Two aluminium plates make the body of a quadcopter, 3 mm thick below and 2.5 mm above. Blocks that clamp the four arms hold them 46 mm apart. We need the posts that tie the plates together between the arms, eight per aircraft and 480 a year.

Each post is fixed with an M3 x 10 button-head screw through a 3.4 mm hole in each plate. It has to match the blocks' 46 mm, or the plates will bow when the screws are tightened. Take the worst load on one post as the whole lift of a rotor, 260 N, in pull.

Length is the dimension that matters, so I turn the post from 6061 bar and face both ends to 46 mm. It is worked one half from each end.

The screws reach 7 mm into it below and 7.5 mm above. I tap M3 10 mm deep at both ends, so neither screw bottoms, and leave the middle solid.

A 7 mm diameter leaves 2 mm of wall round the threads. Under 260 N the ring there carries 260 / 31 = 8 MPa, and the screw about 52 MPa. Chamfers of 0.5 mm take the burr off the ends, so that they sit flat on the plates.

The model, in build123d:

```python
"""Standoff."""

import math
from build123d import *

ARM_Z = 530  # arm axis over the floor
ARM_D = 40
PITCH = {2: 0.4, 3: 0.5, 4: 0.7, 5: 0.8, 6: 1}
ROOT_DOWEL = (5, 8)  # from a plate through a clamp half into the tube's wall: it clocks the arm and carries its shear
ROOT_CLAMP = dict(bore=ARM_D, high=23, half=31, thick=12, bolt=25, screw=4, dowel=ROOT_DOWEL[0])
FLOOR_Z = ARM_Z - ROOT_CLAMP["high"]  # top of the lower plate
ROOF_Z = ARM_Z + ROOT_CLAMP["high"]  # underside of the upper plate
POST_D, POST_THREAD = 7, 10
PLAN = Plane.XY
CUT = Mode.SUBTRACT


def slab(sketch, plane, start, end, mode=Mode.ADD):
    """Extrudes a flat sketch along the plane's normal."""
    extrude(plane.offset(start) * sketch, amount=end - start, dir=plane.z_dir, mode=mode)


def discs(points, d):
    with BuildSketch() as shape, Locations(*points):
        Circle(d / 2)
    return shape.sketch


def figure(points):
    """A polygon; a third number rounds that corner."""
    with BuildSketch() as shape:
        Polygon(*[p[:2] for p in points], align=None)
        for p in points:
            if len(p) > 2:
                fillet(shape.vertices().sort_by_distance((*p[:2], 0))[0], p[2])
    return shape.sketch


def turn(profile, plane=PLAN, mode=Mode.ADD):
    """Revolves a list of (diameter, height) about the plane's normal."""
    section = Plane(plane.origin, plane.x_dir, -plane.y_dir) * figure([(p[0] / 2, *p[1:]) for p in profile])
    revolve(section, Axis(plane.origin, plane.z_dir), mode=mode)


def drill(plane, points, d, start, end, lead=0):
    """Holes along the plane's normal; lead chamfers their mouth at start."""
    slab(discs(points, d), plane, start, end, CUT)
    for point in points if lead else ():
        turn([(0, start), (d + 2 * lead, start), (d, start + math.copysign(lead, end - start)), (0, start + math.copysign(lead, end - start))], plane.shift_origin(plane.from_local_coords(point)), CUT)


def tap(plane, points, d, start, end, pitch=None):
    """Blind threads, drilled three pitches deeper."""
    pitch = pitch or PITCH[d]
    drill(plane, points, d, start, end)
    drill(plane, points, d - pitch, start, end + math.copysign(3 * pitch, end - start))


POST_L = ROOF_Z - FLOOR_Z
POST_PROFILE = [(POST_D - 1, 0), (POST_D, 0.5), (POST_D, POST_L - 0.5), (POST_D - 1, POST_L)]

with BuildPart() as post:
    turn([(0, 0), *POST_PROFILE, (0, POST_L)])
    tap(PLAN, [(0, 0)], 3, 0, POST_THREAD)
    tap(PLAN, [(0, 0)], 3, POST_L, POST_L - POST_THREAD)

result = post.part
```
